Outboard half of a small gearmotor's housing; 40,000 a year. Datum: output shaft axis at the joint plane, x forward, z outboard.

- Shaft: 5.4 journal, thrust collar to z = 8.05, 20 N from the wheel at z = 25.5; the other half bears its inboard end at z = −9.4.
- Gear pin: 2 across at x = −11.15, ending as high as z = 10.3.
- Gears: radius 9.3 round the shaft, 7.5 round the pin.
- Motor: front face x = −26.3, 20.1 across, 15.1 over flats facing ±z, bush 6.1 x 1.6. A 10 wide strap catches at x = −31.
- Mounting: M3 at (−20.5, ±8.75), faces at z = 9.4 and y = ±11.25, front lug hole 2.8 at x = 14.
- Other half: pegs 1.4 x 2 at (8.1, ±8.1) and (−7, ±9.4), screws 1.7 x 13 at (−23.4, ±5.7).

The wheel's rim turns at z = 13, and its hub, 8.6 across, at z = 10.4. Silicone grease, which is safe on ABS, stays inside.

ABS, injection moulded along the shaft axis, suits a closed box with this many bosses. Walls are 1.2, with draft inside and out.

The shaft runs directly in the wall. A 0.6 collar outside lengthens that bearing to 1.8, or 1.5 behind the lead-in. The wheel's 20 N becomes about 37 N here by leverage, 37 / (5.4 × 1.5) = 4.6 MPa, which greased acetal on ABS should stand; wear needs a test. The bore is 5.56.

The pin can end 0.9 beyond the outer face, so its blind seat runs on into a stud 2 high. The seat stops at z = 10.45 and leaves 0.95 of plastic over it, so the longest pin can't prop the case open.

A neck 10.7 long and 1 thick holds the motor with 0.05 play, and a round opening centres its bush. A ramped hook on the neck takes the strap. Screw heads sit in recesses 1.5 deep, so the mounting surface stays flat.

The part in CadQuery (millimetres):

```python
"""Outer case."""

import math
import cadquery as cq

SIDES = (-1, 1)  # toward -y, toward +y
DRAFT, BORE_DRAFT = 1, 0.6
CASE_H, CASE_T = 22.5, 18.8
CASE_FRONT, CASE_BACK = 11.3, 26.3
CASE_WALL, CASE_CORNER, CASE_EDGE, CASE_ROOT = 1.2, 5, 0.5, 0.3
LUG_X, LUG_W, LUG_T, LUG_HOLE = 14, 5, 3, 2.8
NECK_L, NECK_WALL, NECK_PLAY = 10.7, 1, 0.05
HOOK_X, HOOK_L, HOOK_W, HOOK_H = -31, 2.6, 4, 1.3
NECK_WINDOW_L, NECK_WINDOW_W = 2, 6  # ahead of the hook
BOLT_X, BOLT_PITCH, BOLT_HOLE, BOLT_BOSS = -20.5, 17.5, 3.2, 5.3
CASE_SCREW_X, CASE_SCREW_PITCH, CASE_SCREW_BOSS = -23.4, 11.4, 4.6
CASE_SCREW_D = 1.7
CASE_SCREW_HEAD = 3.5
CASE_SCREW_SINK = 1.5
PEG_D = 1.4
PEG_BOSS = 3.4
PEGS = [(x, side * y) for x, y in ((8.1, 8.1), (-7, 9.4)) for side in SIDES]
SHAFT_D = 5.4
RUNNING_PLAY = 0.16
END_PLAY = 0.15
LEAD_IN = 0.3  # at the mouth of each bore
SHAFT_BOSS, COLLAR_H = 7.65, 0.6
PIN_D = 2
PIN_L = 18
PIN_BOSS = 4
STUD_H = 2
PIN_OVERLENGTH = 0.5  # the blind seats take the longest pin of ISO 2338
MODULE = 0.5
MESH_CLOSE = 0.1
STAGES = ((9, 36, 0.5), (17, 28, 0.1), (14, 31, 0.2))  # pinion, wheel and profile shift
MOTOR_D = 20.1
MOTOR_FLATS = 15.1
MOTOR_L = 25
MOTOR_BOSS_D = 6.1
MOTOR_BOSS_H = 1.6
PIN_X = MESH_CLOSE - MODULE * sum(STAGES[0][:2]) / 2
CASE_INSIDE = CASE_T / 2 - CASE_WALL
PIN_SEAT_END = PIN_L + PIN_OVERLENGTH + END_PLAY - CASE_INSIDE
NECK_FLAT = MOTOR_FLATS / 2 + NECK_PLAY + NECK_WALL
BOLTS = [(BOLT_X, side * BOLT_PITCH / 2) for side in SIDES]
CASE_SCREWS = [(CASE_SCREW_X, side * CASE_SCREW_PITCH / 2) for side in SIDES]


def slope(length, angle=DRAFT):
    return length * math.tan(math.radians(angle))


def drafted_bore(d, depth):
    """A cored hole along Z that has its size at the far end, and widens toward z = 0."""
    return cq.Solid.makeCone(d / 2 + slope(depth, BORE_DRAFT), d / 2, depth)


def at(places, shape):
    return cq.Workplane("XY").pushPoints(places).eachpoint(shape)


def mouths(part, z, d):
    """The full circles of that diameter at that height."""
    return [edge for edge in part.edges("%CIRCLE").vals() if edge.IsClosed() and abs(edge.Center().z - z) < 0.01 and abs(2 * edge.radius() - d) < 0.1]


def motor_section(size=0):
    """The flat-sided can, across X."""
    return cq.Sketch().circle(MOTOR_D / 2 + size).rect(2 * MOTOR_D, MOTOR_FLATS + 2 * size, mode="i")


def side_view(points):
    return cq.Workplane("XZ").polyline(points).close().extrude(CASE_H, both=True)


def case_outline(inset=0):
    return (
        cq.Sketch()
        .push([((CASE_FRONT - CASE_BACK) / 2, 0)])
        .rect(CASE_FRONT + CASE_BACK - 2 * inset, CASE_H - 2 * inset)
        .reset()
        .vertices(">X")
        .fillet(CASE_CORNER - inset)
        .reset()
    )


def case_half():
    """What both halves share, above the parting."""
    room = (
        cq.Workplane("XY")
        .placeSketch(case_outline(CASE_WALL))
        .extrude(CASE_INSIDE, taper=DRAFT)
        .faces(">Z")
        .edges()
        .fillet(CASE_ROOT)
    )
    for places, boss in ((BOLTS, BOLT_BOSS), (CASE_SCREWS, CASE_SCREW_BOSS), (PEGS, PEG_BOSS)):
        room = room.cut(at(places, cq.Solid.makeCone(boss / 2, boss / 2 + slope(CASE_INSIDE), CASE_INSIDE)))

    # for the motor
    seat = (
        cq.Workplane("YZ", origin=(CASE_WALL - CASE_BACK, 0, 0))
        .placeSketch(motor_section(NECK_PLAY))
        .extrude(-MOTOR_L)
        .intersect(
            side_view(
                [
                    (-CASE_BACK + slope(MOTOR_FLATS / 2 + CASE_T), -CASE_T),
                    (-CASE_BACK + slope(MOTOR_FLATS / 2 - CASE_T), CASE_T),
                    (-CASE_BACK - MOTOR_L, CASE_T),
                    (-CASE_BACK - MOTOR_L, -CASE_T),
                ]
            )
        )
    )

    neck_end = -(CASE_BACK + NECK_L) / math.cos(math.radians(DRAFT))  # of the drafted end, at the parting
    neck = (
        cq.Workplane("YZ", origin=(CASE_WALL / 2 - CASE_BACK, 0, 0))
        .placeSketch(motor_section(NECK_PLAY + NECK_WALL))
        .extrude(-NECK_L - CASE_WALL / 2)
        .intersect(side_view([(0, 0), (neck_end, 0), (neck_end + slope(CASE_T), CASE_T), (0, CASE_T)]))
    )

    lug = (
        cq.Workplane("XY", origin=(CASE_FRONT - CASE_WALL / 2, 0, 0))
        .box(LUG_X + LUG_W / 2 - CASE_FRONT + CASE_WALL / 2, LUG_W, LUG_T / 2, centered=(False, True, False))
        .edges("|Z and >X")
        .fillet(CASE_EDGE)
        .cut(cq.Workplane("XY", origin=(LUG_X, 0, 0)).circle(LUG_HOLE / 2).extrude(LUG_T))
    )

    # hook for the strap, with its ramp to the rear
    hook = (
        cq.Workplane("XZ")
        .polyline([(HOOK_X, NECK_FLAT), (HOOK_X, NECK_FLAT + HOOK_H), (HOOK_X - 1, NECK_FLAT + HOOK_H), (HOOK_X - HOOK_L, NECK_FLAT)])
        .close()
        .extrude(HOOK_W / 2, both=True)
    )
    window = cq.Workplane("XY", origin=(HOOK_X, 0, 0)).box(NECK_WINDOW_L, NECK_WINDOW_W, NECK_FLAT, centered=(False, True, False))
    # centres the motor
    motor_boss = (
        cq.Workplane("YZ", origin=(-CASE_BACK, 0, 0))
        .circle(MOTOR_BOSS_D / 2 + NECK_PLAY)
        .extrude(CASE_WALL + MOTOR_BOSS_H, both=True)
    )

    return (
        cq.Workplane("XY")
        .placeSketch(case_outline())
        .extrude(CASE_T / 2, taper=BORE_DRAFT)
        .faces(">Z")
        .edges()
        .fillet(CASE_EDGE)
        .union(neck)
        .cut(seat)
        .union(lug)
        .union(hook)
        .cut(window)
        .cut(room)
        .cut(motor_boss)
        .cut(at(BOLTS, drafted_bore(BOLT_HOLE, CASE_T / 2)))
    )


screw_hole, peg_hole = drafted_bore(CASE_SCREW_D + 0.2, CASE_T / 2), drafted_bore(PEG_D + 0.05, CASE_INSIDE)
collar = cq.Workplane("XY", origin=(0, 0, CASE_T / 2)).circle(SHAFT_BOSS / 2 + 0.5).extrude(COLLAR_H)
# locating stud, which also takes the pin's end
stud = cq.Workplane("XY", origin=(PIN_X, 0, CASE_T / 2)).circle(PIN_BOSS / 2).extrude(STUD_H)

case = (
    case_half()
    .union(collar)
    .union(stud)
    .cut(cq.Workplane("XY").circle((SHAFT_D + RUNNING_PLAY) / 2).extrude(CASE_T))
    .cut(cq.Workplane("XY", origin=(PIN_X, 0, 0)).circle(PIN_D / 2 + 0.02).extrude(PIN_SEAT_END))
    .cut(at(PEGS, peg_hole))  # cored down to the wall
)
case = case.newObject(
    mouths(case, CASE_INSIDE, SHAFT_D + RUNNING_PLAY) + mouths(case, CASE_INSIDE, PIN_D) + mouths(case, 0, peg_hole.BoundingBox().xlen)
).chamfer(LEAD_IN)
case = case.cut(at(CASE_SCREWS, screw_hole)).cut(
    cq.Workplane("XY", origin=(0, 0, CASE_T / 2)).pushPoints(CASE_SCREWS).circle(CASE_SCREW_HEAD / 2).extrude(-CASE_SCREW_SINK)
)

result = case
```
